4,000 times a year we need the piece that ties a hoist's brake disc to its motor shaft. It passes the full brake torque, 4 N m in either direction, while the disc stays free to slide along it.

Distances run along the shaft from the outer face of the rear bearing, a 6202. The bearing's inner ring is 21.4 mm across; outside that lies a fixed seal, sunk by 0.4 mm.

- Shaft: 11.98 mm, with a round-ended key 4 × 4 × 8 mm centred at 5.5 mm, its top 7.5 mm from the axis. A circlip sits at 10.5 mm. At 0 mm the shaft steps up to 15 mm, with a 0.6 mm root fillet that reaches 12.6 mm across.
- A fixed plate with a 30 mm bore, from 3.5 to 5.3 mm.
- Disc: its web, from 5.8 to 10.8 mm, has a 20.3 mm square hole with 3 mm corners.
- Armature: face at 11.3 mm, bore 20 mm. It comes 0.2 mm nearer as the disc wears.

Square, bore and keyway all run straight along the axis, so the hub can be pressed from powder and sintered with hardly any cutting. At 4,000 a year that saves broaching a keyway and milling four flats.

The 20 mm square leaves the disc 0.3 mm of play to slide. Its flats share the torque at a mean lever of 4.7 mm: 4,000 / (4 × 4.7) = 213 N each. The key takes 4,000 / 6 = 667 N on about 4 × 1.4 mm, or 120 N/mm². Over the key, 2.2 mm of wall remains.

The hub is 10.5 mm long and is held between bearing and circlip. It ends 0.8 mm short of the armature, whose 20 mm bore its corners couldn't enter; with a worn disc 0.6 mm is left. A sharp edge on its 12 mm bore would meet the fillet at the shaft's step, and hold the hub about 0.07 mm off the bearing. A 0.5 mm × 45° chamfer opens the bore to 13 mm at that end, clear of the fillet's 12.6 mm.

Those corners measure 25.8 mm across and would run over the bearing's fixed seal. So the first 1.5 mm is round, 18.4 mm at the face, and touches only the inner ring.

The part in build123d (millimetres):

```python
"""Brake hub. Sintered; the disc slides on its square. The shaft runs along z, and the bearing's outer face lies at z = 54."""

from math import radians, tan
from build123d import *

KEYS = {"first": (5, 12, 14, -58), "second": (5, 12, 16, -77), "third": (5, 16, 17, -45), "wheel": (5, 22, 16, 0), "brake": (4, 8, 12, 59.5)}  # DIN 6885: width, length, shaft, middle along z
KEYWAY_R = 0.5
BRAKE_HUB_X = (54, 64.5)
BRAKE_HUB = 20
LEAD_IN = 0.5  # the bore's chamfer, which clears the fillet at the shaft's step
CUT = Mode.SUBTRACT


def turned(profile, at=Plane.XY, mode=Mode.ADD):
    """Revolves (radius, height) corners about the normal of one plane or several. A pair of points is an arc through the first; a third number rounds that corner."""
    with BuildSketch() as half:
        with BuildLine():
            here = profile[0][:2]
            for step in [*profile[1:], profile[0]]:
                if isinstance(step[0], tuple):
                    ThreePointArc(here, *step[:2])
                    here = step[1]
                else:
                    Line(here, step[:2])
                    here = step[:2]
        make_face()
        for corner in profile:
            if len(corner) > 2:
                fillet(half.vertices().sort_by_distance(corner[1] if isinstance(corner[0], tuple) else corner[:2])[0], corner[2])
    solid = revolve(Plane.XZ * half.sketch, Axis.Z, mode=Mode.PRIVATE).solid()
    add([solid.moved(plane.location) for plane in (at if isinstance(at, list) else [at])], mode=mode)


def boss(d, start, end, at=Plane.XY, draft=0, mode=Mode.ADD):
    """A round of diameter d at start, which widens toward end by the draft."""
    turned([(0, start), (d / 2, start), (d / 2 + abs(end - start) * tan(radians(draft)), end), (0, end)], at, mode)


def bore(d, start, end, at=Plane.XY, draft=0):
    boss(d, start, end, at, draft, CUT)


def prism(outline, start, end, at=Plane.XY, mode=Mode.ADD):
    extrude(at.offset(start) * outline, end - start, dir=at.z_dir, mode=mode)


def rounded(w, h, r, centre=(0, 0)):
    with BuildSketch() as outline:
        with Locations(centre):
            RectangleRounded(w, h, r)
    return outline.sketch


def figure(*corners):
    """A polygon; a third number rounds that corner."""
    with BuildSketch() as outline:
        with BuildLine():
            Polyline([c[:2] for c in corners], close=True)
        make_face()
        for c in corners:
            if len(c) > 2:
                fillet(outline.vertices().sort_by_distance(c[:2])[0], c[2])
    return outline.sketch


def key_floor(name):
    width, _, shaft, _ = KEYS[name]
    return shaft / 2 - (width + 1) / 2


def keyway(name):
    """The section of a hub's keyway, from the axis out."""
    half, top = KEYS[name][0] / 2, key_floor(name) + KEYS[name][0] + 0.3
    return figure((0, -half), (top, -half, KEYWAY_R), (top, half, KEYWAY_R), (0, half))


def hub_square(play=0):
    return rounded(BRAKE_HUB + play, BRAKE_HUB + play, 3)


with BuildPart() as hub:
    prism(hub_square(), *BRAKE_HUB_X)
    bore(KEYS["brake"][2], *BRAKE_HUB_X)
    bore(KEYS["brake"][2], BRAKE_HUB_X[0] + LEAD_IN, BRAKE_HUB_X[0], draft=45)
    prism(keyway("brake"), *BRAKE_HUB_X, mode=CUT)
    turned([(BRAKE_HUB / 2 - 0.8, BRAKE_HUB_X[0]), (BRAKE_HUB, BRAKE_HUB_X[0]), (BRAKE_HUB, BRAKE_HUB_X[0] + 1.5), (BRAKE_HUB / 2 - 0.3, BRAKE_HUB_X[0] + 1.5)], mode=CUT)

result = hub.part
```
